Design the bracket that carries one gripper digit and encloses its upright worm. Origin on the digit's base axis; x toward the palm, y up, z along the axis.

- Floor at y −19.5. 3 mm dowels stand 5 mm proud at x 8.6, z ±8.2. M3 screws come up at x 4, z ±8.4. The housing's M2 screws come in 3.9 mm from the left or the right side, at x 0.3, y −14.6 and x 17, y −2.3.
- Base shaft, 5 mm, in two bushes 7 mm outside and 2.5 long. Between them turns a sector 8.4 wide, radius 16.9. Outside them swings the phalanx's fork, z ±7 to ±9.5 and 8.5 mm to either side of its middle, from 42° outward of upright to 43° toward the palm.
- Worm axis at x 21: 14 mm across from y −5 to 4, then a bush 5.5 × 4 from y 4.5. The 18 mm spur gear below reaches y −15, its 10 mm hub −10.5. On a finger its pinion stands beside it at x 21, z 14.7 or −14.7; the pinion's 9 mm hub also reaches y −10.5 and juts into the room below.
- The crank's flat sole must stop at y −11, x −7.5 to −3.5.
- Room: z ±11.5, x −9 to 29.7, y up to 10.

The shaft presses down and outward with 600 N. Coolant drips in. 600 a year.

Everything here depends on the distance between two axes, so shaft and worm bush sit in one block. It is milled from 7075 and anodised.

Two ears, 2.5 mm thick and 9 mm in radius, hold the shaft's bushes. The pressure is 600 / (2 × 5 × 2.5) = 24 MPa. The slot between the ears is 8.6 mm wide and leaves the sector 0.1 mm a side. A well through the foot lets its teeth swing below the axis. The lip left in front of the well, at y −11, is the crank's stop.

The worm runs in a 14.4 mm bore, 0.2 mm clear all round. The bush's hole above it is blind, with 0.9 mm of roof, which keeps coolant off the journal. Behind the foot the underside rises to y −14.5, 0.5 mm over the gear.

The foot is 8.5 mm thick and threaded right through for the M3 screws. The dowel holes have 0.05 mm of play, so the digit lifts out for repair.

CAD program (OpenSCAD, mm):

```openscad
// Seat.

$fn = 96;
eps = 0.01;

PITCH = [[1.6, 0.35], [2, 0.4], [2.5, 0.45], [3, 0.5], [5, 0.8]];
RUN_OUT = 2;  // pitches of tap drill under a blind thread
LEAD_IN = 0.3;
SLIP = 0.05;
LOOSE = 0.1;
DOWEL = 3;
DOWEL_LENGTH = 8;
DOWEL_SPARE = 0.6;
HALF_WIDTH = 37.5;
FRONT = -36;
WALL = 3;
SILL = 67.5;
UPPER_SEAM = 97;
FINGER_X = 23;
FINGER_Y = -27;
PIVOT_Z = 87;
PROXIMAL_LEAN = 42;
PROXIMAL_RANGE = 85;
PROXIMAL_HALF = 9.5;
ROOM_HALF = 7;
SIDE_PLAY = 0.2;
BASE_BUSH = 7;
MODULE = 1;
WHEEL_TEETH = 30;
WHEEL_R = MODULE * WHEEL_TEETH / 2;
WORM_D = 12;
WORM_OFFSET = WHEEL_R + WORM_D / 2;
WORM_BUSH = [4, 5.5, 4];
WORM_BUSH_FROM = 4.5;
WORM_BUSH_ROOM = 4.5;
SEAT_HALF = HALF_WIDTH - WALL - FINGER_X;
SEAT_BOTTOM = SILL - PIVOT_Z;
SEAT_FRONT = FRONT - FINGER_Y;
SEAT_BACK = 29;
SEAT_TOP = UPPER_SEAM - PIVOT_Z - LOOSE;
SEAT_ROOF = -14.5;
FOOT_BACK = 11.7;
FOOT_TOP = -11;
TOE_TOP = -16;
TOE_BACK = -3;
TOWER_FRONT = 16.7;
GROOVE_FLOOR = -13.6;
WELL = [-5.2, 10.7];
EAR_INSIDE = 4.3;
EAR_OUTSIDE = ROOM_HALF - SIDE_PLAY;
WORM_ROOM = 14.4;
SIDE_WALL_FROM = 10;
SIDE_WALL_INSIDE = PROXIMAL_HALF + 0.3;
RAMP_CLEAR = 10;
REBATE_FROM = 14;
REBATE_TOP = -10;
REBATE_DEPTH = 1.5;
SEAT_SCREWS = [8.4, 4];  // across, inboard
SEAT_DOWELS = [8.2, 8.6];
SEAT_DOWEL_IN = 3;
CHEEK_SCREW = [-26.7, 72.4];
BRACE_SCREW = [-10, 84.7];
SIDE_THREAD = 4.6;
BRACE_THREAD = 7;
POCKET_R = 3.2;

SEAT_CHEEK_SCREW = CHEEK_SCREW - [FINGER_Y, PIVOT_Z];
SEAT_BRACE_SCREW = BRACE_SCREW - [FINGER_Y, PIVOT_Z];
CLOSED_LEAN = PROXIMAL_RANGE - PROXIMAL_LEAN;
SEAT_RAMP = [for (x = [SIDE_WALL_FROM - eps, SEAT_BACK])
    [x, (x * cos(CLOSED_LEAN) - RAMP_CLEAR) / sin(CLOSED_LEAN)]];  // clears the closed phalanx

half = SEAT_HALF - LOOSE;
worm = [0, WORM_OFFSET];
front = SEAT_FRONT - 1;
top = SEAT_TOP + 1;

function unit(v) = v / norm(v);

// The points that round a square corner c, between its neighbours p and q.
function corner_arc(p, c, q, r) =
    let (u = unit(p - c), v = unit(q - c), centre = c + r * (u + v))
    [for (a = [0 : 360 / $fn : 90]) centre - r * (v * cos(a) + u * sin(a))];

// An outline through corners [x, y] or, where they are square, [x, y, radius].
module rounded(corners) {
    n = len(corners);
    xy = [for (c = corners) [c[0], c[1]]];
    polygon([for (i = [0 : n - 1])
        each len(corners[i]) == 3
            ? corner_arc(xy[(i + n - 1) % n], xy[i], xy[(i + 1) % n], corners[i][2])
            : [xy[i]]]);
}

module rounded_box(x0, x1, y, r)
    rounded([[x0, -y, r], [x1, -y, r], [x1, y, r], [x0, y, r]]);

module both_sides()
    for (side = [0, 1]) mirror([0, 0, side]) children();

// An outline extruded across the seat, between two heights.
module slab(from, to)
    translate([0, 0, from]) linear_extrude(to - from) children();

// A hole down from the origin, with a 45 degree lead-in.
module bore(diameter, depth, lead = 0) {
    translate([0, 0, -depth]) cylinder(d = diameter, h = depth + eps);
    if (lead > 0)
        translate([0, 0, -lead])
            cylinder(r1 = diameter / 2, r2 = diameter / 2 + lead + eps, h = lead + eps);
}

// A blind thread, with the tap drill's hole under it.
module tap(size, depth) {
    pitch = lookup(size, PITCH);
    bore(size, depth);
    bore(size - pitch, depth + RUN_OUT * pitch);
}

// Mouth of an upright hole in the seat, at [across, inboard].
module seat_mouth(spot, height = SEAT_BOTTOM)
    translate([spot[1], height, spot[0]]) rotate([90, 0, 0]) children();

module side_mouth(spot, z)
    translate([spot[0], spot[1], z]) children();

module outline() {
    hull() {
        circle(r = -SEAT_FRONT);
        polygon([[SEAT_FRONT, SEAT_BOTTOM], [FOOT_BACK, SEAT_BOTTOM],
                 [FOOT_BACK, SEAT_TOP], [SIDE_WALL_FROM, SEAT_TOP]]);
    }
    translate([SIDE_WALL_FROM, SEAT_ROOF])
        square([SEAT_BACK - SIDE_WALL_FROM, SEAT_TOP - SEAT_ROOF]);
}

difference() {
    slab(-half, half) outline();

    both_sides() {
        // room for the fork
        slab(EAR_OUTSIDE, half + eps)
            rounded([[front, TOE_TOP], [TOE_BACK, TOE_TOP, 2.1], [TOE_BACK, FOOT_TOP],
                     [SIDE_WALL_FROM, FOOT_TOP, 1.6], [SIDE_WALL_FROM, top], [front, top]]);

        // the fork closes behind side walls, which shut off the gear room
        slab(EAR_OUTSIDE, SIDE_WALL_INSIDE)
            polygon([SEAT_RAMP[0], SEAT_RAMP[1], [SEAT_RAMP[0][0], SEAT_RAMP[1][1]]]);

        // room for the pinion's hub
        slab(half - REBATE_DEPTH, half + eps)
            rounded([[REBATE_FROM, SEAT_ROOF - eps], [SEAT_BACK + eps, SEAT_ROOF - eps],
                     [SEAT_BACK + eps, REBATE_TOP], [REBATE_FROM, REBATE_TOP, 1.6]]);
    }

    for (pocket = [
        [FOOT_TOP, SEAT_TOP, SEAT_FRONT - 5, TOWER_FRONT, POCKET_R],  // slot for the sector
        [GROOVE_FLOOR, FOOT_TOP, 0, TOWER_FRONT, POCKET_R],
        [SEAT_BOTTOM - eps, FOOT_TOP, WELL[0], WELL[1], 1.6]  // well for its teeth; the lip in front is the crank's home stop
    ])
        translate([0, pocket[0], 0]) rotate([-90, 0, 0])
            linear_extrude(pocket[1] - pocket[0] + eps)
                rounded_box(pocket[2], pocket[3], EAR_INSIDE, pocket[4]);

    // the slot's end is squared from the front
    translate([TOWER_FRONT - POCKET_R - 1, 0, 0]) rotate([90, 0, 90])
        linear_extrude(POCKET_R + 1)
            rounded_box(FOOT_TOP, 2 * SEAT_TOP - FOOT_TOP, EAR_INSIDE, POCKET_R);

    seat_mouth(worm, SEAT_ROOF) bore(WORM_ROOM, WORM_BUSH_FROM - SEAT_ROOF);
    seat_mouth(worm, WORM_BUSH_FROM) bore(WORM_BUSH[1], WORM_BUSH_ROOM, LEAD_IN);

    both_sides() {
        seat_mouth(SEAT_SCREWS) bore(3, FOOT_TOP - SEAT_BOTTOM + eps);
        seat_mouth(SEAT_DOWELS)
            bore(DOWEL + SLIP, DOWEL_LENGTH - SEAT_DOWEL_IN + DOWEL_SPARE, LEAD_IN);
        side_mouth([0, 0], EAR_OUTSIDE) bore(BASE_BUSH, EAR_OUTSIDE, LEAD_IN);
        side_mouth(SEAT_CHEEK_SCREW, half) tap(2, SIDE_THREAD);
        side_mouth(SEAT_BRACE_SCREW, half) bore(2, BRACE_THREAD);
    }
}
```
